The owner of a small quadcopter pushes its battery pack in from the tail with one hand; this is the pack's lower half, 100,000 a year, never to be opened. In mm, x left, y aft, z up from the ground midway between the rotors, it slides on a deck at z 28.5 between rails at x ±14.6 with 1.5 bevels at their feet, stops at y −17.7 and must hold 5 N aft against a wall whose front is at y 61.1 and top at z 28.5, yet release by a thumb at the tail. Its lid joins at z 31.6, with a cap from y 62.5 to 66; inside go a board 25.6 × 18 × 0.8, top at z 31.6, centred at y −7.5, with a micro-USB socket on its +x edge whose flange dips 0.5 and a battery socket 11 wide that reaches over the front rim at x 0, and a cell 25 × 54 × 12 on 1 mm tape, from y 4.5, base at z 30.6.

Thin walls and a spring catch in one piece suit ABS, moulded with a 1 mm floor.

The catch is a tongue of the floor, 18 mm wide, freed by two slots from y 51. Its barb drops 0.9 mm below the tray's underside, which rides on the deck. Lifting it that far over 10 mm strains the root by 1.5 × 1 × 0.9 / 10² = 1.35%. ABS stands about 1.8% once but only 1.1% repeatedly, so the tongue as drawn is too short for a pack that goes in and out at every charge. Its slots must start at y 49.6, just behind the cell's tape: over 11.3 mm the strain is 1.5 × 1 × 0.9 / 11.3² = 1.06%. A pad reaches 3 mm behind the tail for the thumb.

Chamfers of 1.5 mm along the underside match the rails' bevels, so the pack fits only one way up; chamfered front corners guide it in.

The board lies on flat ribs, and eight small ribs nip its edges by 0.04 mm. Plug forces then go into the case and not into the cell's tabs. The rim is relieved for the USB flange. A fine ridge along the rim melts into the lid in an ultrasonic weld, which closes the pack for good.

The model, in FreeCAD:

```python
"""Pack tray."""

import math
import FreeCAD as App
import Part
from FreeCAD import Vector

SIDES = (1, -1)
DRAFT = 0.6  # ribs and pockets
ROOT_R = 0.4
WALL = 1.2
SEAM = 28.5
TAIL = 66
BAY_MOUTH = 62.3
THIN_BOARD = 0.8
PLUG_W = 11
PACK_HALF, PACK_FRONT, PACK_Z, PACK_SEAM, PACK_WALL = 14.3, -17.7, (SEAM + 0.1, 44.8), 31.6, 1
NOSE_CHAMFER = 1.5
PACK_KEY = 1.5
DIRECTOR_W, DIRECTOR_H = 0.5, 0.35  # ridge on the tray's rim that melts into the lid in the ultrasonic weld
CAP_Y = BAY_MOUTH + 0.25
CELL, CELL_Y, CELL_BED = (25, 54, 12), 31.5, (22, 45, 1)  # it lies on foam tape, with 1.2 above it to swell
CELL_Z, CELL_ENDS = PACK_Z[0] + PACK_WALL + CELL_BED[2], (CELL_Y - CELL[1] / 2, CELL_Y + CELL[1] / 2)
CUSHION_GAP = 1.1
BULKHEAD_T = 1.2
TAB_Z = CELL_Z + 4
PACK_BOARD_W = 25.6
PACK_BOARD_L = 18
USB_Y = -7.5
PACK_BOARD_Y = PACK_FRONT + PACK_WALL + 0.2 + PACK_BOARD_L / 2
HOLD_DOWNS = [(11.8, -14), (12.1, -1)]  # the lid's ribs over the board's sides
CRUSH_X, CRUSH_W, CRUSH_NIP, CRUSH_LEAD = 4.5, 1.2, 0.04, 0.3  # the tray's ribs round the board's edge
USB_NOTCH, USB_RELIEF = ((12.5, 16), (USB_Y - 4.3, USB_Y + 4.3)), 0.5  # micro-USB B; its flange dips below the board's face
LATCH_W = 18
LATCH_ROOT = 51
LATCH_BARB = 0.8
GRIP_END = TAIL + 3


def slope(degrees):
    return math.tan(math.radians(degrees))


def rectangle(xs, ys, z, corner=0):
    """A rectangular wire at height z, with rounded corners if corner is given."""
    (x1, x2), (y1, y2) = xs, ys
    if not corner:
        points = [(x1, y1), (x2, y1), (x2, y2), (x1, y2), (x1, y1)]
        return Part.makePolygon([Vector(x, y, z) for x, y in points])
    centres = [(x2 - corner, y2 - corner), (x1 + corner, y2 - corner), (x1 + corner, y1 + corner), (x2 - corner, y1 + corner)]
    arcs = [Part.makeCircle(corner, Vector(x, y, z), Vector(0, 0, 1), 90 * i, 90 * i + 90) for i, (x, y) in enumerate(centres)]
    edges = []
    for arc, following in zip(arcs, arcs[1:] + arcs[:1]):
        edges += [arc, Part.makeLine(arc.valueAt(arc.LastParameter), following.valueAt(following.FirstParameter))]
    return Part.Wire(edges)


def rib(xs, ys, tip, root, draft=DRAFT, corner=0):
    """A rib or a pocket's steel along z: xs by ys at the tip, growing toward the root."""
    grow = abs(root - tip) * slope(draft)
    wires = []
    for z, more in ((tip, 0), (root, grow)):
        wires.append(rectangle((xs[0] - more, xs[1] + more), (ys[0] - more, ys[1] + more), z, corner + more if corner else 0))
    return Part.makeLoft(wires, True, True)


def placed(solid, x, y, angle):
    """The solid turned about z and moved to x, y."""
    return solid.transformed(App.Placement(Vector(x, y, 0), App.Rotation(Vector(0, 0, 1), angle)).toMatrix())


def pair(solid, x=0, y=0, angle=0):
    """A feature, turned about z and moved to x, y, and its mirror image on the other side."""
    image = solid.mirror(Vector(0, 0, 0), Vector(1, 0, 0))
    return [placed(solid, x, y, angle), placed(image, -x, y, -angle)]


def prism(points, half):
    """An outline, drawn out to both sides by the vector half."""
    face = Part.Face(Part.makePolygon([point - half for point in [*points, points[0]]]))
    return face.extrude(half * 2)


def within(edges, ys, zs):
    """The edges whose middles lie in the given spans of y and z."""
    return [e for e in edges if ys[0] <= e.CenterOfMass.y <= ys[1] and zs[0] <= e.CenterOfMass.z <= zs[1]]


def corners(shape, ys, zs, least=60):
    """The hollow edges at which the surface turns by over least degrees."""
    found = []
    for edge in within(shape.Edges, ys, zs):
        middle = edge.valueAt((edge.FirstParameter + edge.LastParameter) / 2)
        normals = [face.normalAt(*face.Surface.parameter(middle)) for face in shape.ancestorsOfType(edge, Part.Face)]
        if len(normals) != 2 or normals[0].getAngle(normals[1]) < math.radians(least):
            continue
        # beside a hollow edge this point is in the material, beside a proud one it is in the air
        if shape.isInside(middle + (normals[0] - normals[1]) * 0.01, 1e-6, False):
            found.append(edge)
    return found


def nose_corners(inset, tip, root):
    """Blocks across both corners of the pack's nose, from inset behind the chamfers outward; what they share with the tray is the wall behind each chamfer."""
    return pair(rib((-inset, 5), (-5, 5), tip, root), PACK_HALF - NOSE_CHAMFER / 2, PACK_FRONT + NOSE_CHAMFER / 2, -45)


def pack_room(floor, open_end):
    return rib((PACK_WALL + 0.15 - PACK_HALF, PACK_HALF - PACK_WALL - 0.15), (PACK_FRONT + PACK_WALL + 0.15, TAIL - 1.5), floor, open_end)


def key_chamfers(inset):
    """What the chamfers along the pack's underside take off; with an inset, what they leave inside."""
    x, y, z = PACK_HALF - PACK_KEY - inset * math.sqrt(2), CAP_Y - 50, PACK_Z[0]
    return pair(prism([Vector(x - 1, y, z - 1), Vector(x + 5, y, z - 1), Vector(x + 5, y, z + 5)], Vector(0, 50, 0)))


BULKHEADS = [(CELL_ENDS[0] - CUSHION_GAP - BULKHEAD_T, CELL_ENDS[0] - CUSHION_GAP), (CELL_ENDS[1] + CUSHION_GAP, CELL_ENDS[1] + CUSHION_GAP + BULKHEAD_T)]


def energy_director():
    """Runs round the middle of the tray's rim, but not across the notches of the two sockets."""
    x, y, cut = PACK_HALF - PACK_WALL / 2, PACK_FRONT + PACK_WALL / 2, NOSE_CHAMFER - 0.3
    nose = lambda s: [(s * (PLUG_W / 2 + 1), y), (s * (x - cut), y), (s * x, y + cut)]
    runs = [[*nose(1), (x, USB_Y - 5)], [(x, USB_Y + 5), (x, TAIL - 0.8), (LATCH_W / 2 + 2, TAIL - 0.8)], [*nose(-1), (-x, TAIL - 0.8), (-LATCH_W / 2 - 2, TAIL - 0.8)]]
    up = Vector(0, 0, 1)
    ridges = []
    for run in runs:
        points = [Vector(px, py, PACK_SEAM) for px, py in run]
        across = up.cross(points[1] - points[0]).normalize()
        section = [(-DIRECTOR_W / 2, 0), (DIRECTOR_W / 2, 0), (0.03, DIRECTOR_H), (-0.03, DIRECTOR_H), (-DIRECTOR_W / 2, 0)]
        profile = Part.makePolygon([points[0] + across * a + up * b for a, b in section])
        ridges.append(Part.makePolygon(points).makePipeShell([profile], True, False, 1))
    return ridges


def crush_ribs():
    """Two ribs with a lead-in grip each edge of the pack's board, so that the case takes the push and the pull of both plugs, and not the cell's tabs."""
    foot = PACK_Z[0] + PACK_WALL - 0.1
    outline = [(-CRUSH_NIP, foot), (0.8, foot), (0.8, PACK_SEAM), (CRUSH_LEAD - CRUSH_NIP, PACK_SEAM), (-CRUSH_NIP, PACK_SEAM - CRUSH_LEAD)]
    crush = prism([Vector(x, 0, z) for x, z in outline], Vector(0, CRUSH_W / 2, 0))
    ends = [(CRUSH_X, PACK_BOARD_Y + s * PACK_BOARD_L / 2, 90 * s) for s in SIDES]
    sides = [(PACK_BOARD_W / 2, y, 0) for x, y in HOLD_DOWNS]
    return [each for at in ends + sides for each in pair(crush, *at)]


def make_pack_tray():
    low, floor, board = PACK_Z[0], PACK_Z[0] + PACK_WALL, PACK_SEAM - THIN_BOARD
    half = [(PACK_HALF - NOSE_CHAMFER, PACK_FRONT), (PACK_HALF, PACK_FRONT + NOSE_CHAMFER), (PACK_HALF, CAP_Y), (16.8, CAP_Y), (16.55, TAIL - 0.05)]
    outline = [Vector(x, y, low) for x, y in [*half, *[(-x, y) for x, y in half[::-1]], half[0]]]
    tray = Part.Face(Part.makePolygon(outline)).extrude(Vector(0, 0, PACK_SEAM - low))
    front = Vector(0, PACK_FRONT, low)
    tray = tray.makeChamfer(0.7, [e for e in tray.Edges if e.CenterOfMass.distanceToPoint(front) < 0.01])
    tray = tray.cut(key_chamfers(0)).removeSplitter()
    gussets = [tray.common(corner) for corner in nose_corners(PACK_WALL, PACK_SEAM + 1, floor - 0.1)]

    room = pack_room(floor, PACK_SEAM + 1).cut(key_chamfers(PACK_WALL)).removeSplitter()
    room = room.makeFillet(PACK_WALL, within(room.Edges, (0, CELL_Y), (low, PACK_SEAM)))
    tray = tray.cut(room).removeSplitter()

    # the front bulkhead below the cell's tabs; it centres the lid
    tray = tray.fuse(rib((-13.15, 13.15), BULKHEADS[0], TAB_Z - 0.3, floor - 0.1)).removeSplitter()
    # tongues behind the lid's rear bulkhead
    tray = tray.fuse(pair(rib((12.15, 13.17), (BULKHEADS[1][1] + 0.1, TAIL - 1.45), PACK_SEAM + 1.5, floor - 0.2, corner=0.45))).removeSplitter()
    # under the board
    tray = tray.fuse(pair(rib((10.5, 11.5), (PACK_FRONT + 0.5, -7.5), board, floor - 0.2))
                     + pair(rib((7, 8), (-2, BULKHEADS[0][0] + 0.5), board, floor - 0.2))).removeSplitter()

    edges = corners(tray, (PACK_FRONT, CELL_ENDS[0]), (floor - 0.1, PACK_SEAM - 0.1))
    # the board's seats stay flat up to the walls
    tray = tray.makeFillet(ROOT_R, [e for e in edges if abs(e.CenterOfMass.z - board) > 0.01])

    tray = tray.fuse([*gussets, *crush_ribs(), *energy_director()]).removeSplitter()
    tray = tray.cut(rib(*USB_NOTCH, PACK_SEAM - USB_RELIEF, PACK_SEAM + 1, 3))
    tray = tray.cut(rib((-LATCH_W / 2 - 1, LATCH_W / 2 + 1), (CELL_ENDS[1], 70), floor, PACK_SEAM + 1))
    tray = tray.cut(pair(rib((LATCH_W / 2, LATCH_W / 2 + 1.1), (LATCH_ROOT, 70), low - 0.1, floor + 0.1, corner=0.5))).removeSplitter()

    catch = BAY_MOUTH - WALL - 0.15
    barb = [(catch - 2.2, low), (catch - 0.3, low - 0.1 - LATCH_BARB), (catch, low - 0.1 - LATCH_BARB), (catch, low + 0.3), (catch - 2.2, low + 0.3)]
    tray = tray.fuse(prism([Vector(0, y, z) for y, z in barb], Vector(LATCH_W / 2 - 0.6, 0, 0))).removeSplitter()
    # the thumb's pad stands out behind the cap, with a lip to pull by
    pad = [(TAIL - 2.6, low + 0.3), (TAIL - 2.5, low - 0.6), (GRIP_END - 1.3, low - 0.6), (GRIP_END - 1.1, low - 2.2), (GRIP_END - 0.05, low - 2.2), (GRIP_END, low + 0.55),
           (TAIL - 0.1, floor - 0.05)]
    return tray.fuse(prism([Vector(0, y, z) for y, z in pad], Vector(LATCH_W / 2 - 0.4, 0, 0))).removeSplitter()


result = make_pack_tray()
Part.show(result)
```
